In a magnetic stirrer, a small DC motor hangs upright under the housing's deck and turns two magnets above it. This part joins motor to housing.
- Datum: the motor's axis and the faces of two housing bosses, which point down.
- Bosses: 6.5 mm across, M3 threads, at (0, ±33) mm. The screws go in from below, with the motor already mounted.
- Motor: 36 mm across, with its shaft up. Round the shaft is a raised boss, 13 mm across and 3 mm high. Two M3 threads, 5 mm deep, lie at (±12.5, 0).
- The motor and what it turns weigh 1.6 N. It runs at up to 2,000 rpm.
- The rotor goes up through the deck's opening with 1.8 mm of clearance all round, and turns 6 mm above it. The motor must sit centred.
- Free width is 27 mm either side of the axis.
- Dry, warm interior.
- 20,000 a year.

All the fixings lie in two parallel planes close together, so a flat strip will do, with no bends. It is stamped from 1.5 mm galvanised steel, holes first and then the blank.

The strip is 36 mm wide, like the motor, and 78 mm long. That reaches the housing screws 33 mm from the axis, where a screwdriver passes the motor's 18 mm radius with room for the screw heads.

A 13.2 mm hole fits over the motor's 13 mm boss and centres it within 0.1 mm. The four screw holes are 3.4 mm. Their play is 0.2 mm, small against the rotor's 1.8 mm of clearance.

The weakest section runs through the middle hole and the motor's two screw holes, where 16 mm of width is left. Hung between screws 66 mm apart, 1.6 N gives 1.6 x 66 / 4 = 26 N mm, and 26 / (16 x 1.5² / 6) = 4 MPa. The strength is ample.

The model, in CadQuery:

```python
"""Motor bracket, about the motor's axis. z = 0 is its underside, on the motor; its top meets the housing's bosses."""

import cadquery as cq

BRACKET_SCREWS = [(0, -33), (0, 33)]
BRACKET, BRACKET_T, MOTOR_PITCH = (36, 78, 6), 1.5, 25
BRACKET_HOLES = [(13.2, [(0, 0)]), (3.4, [*BRACKET_SCREWS, (-MOTOR_PITCH / 2, 0), (MOTOR_PITCH / 2, 0)])]

width, length, corner_radius = BRACKET
bracket = (
    cq.Workplane("XY")
    .box(width, length, BRACKET_T, centered=(True, True, False))
    .edges("|Z")
    .fillet(corner_radius)
)
for d, places in BRACKET_HOLES:
    holes = cq.Workplane("XY").pushPoints(places).circle(d / 2).extrude(BRACKET_T)
    bracket = bracket.cut(holes)

result = bracket
```
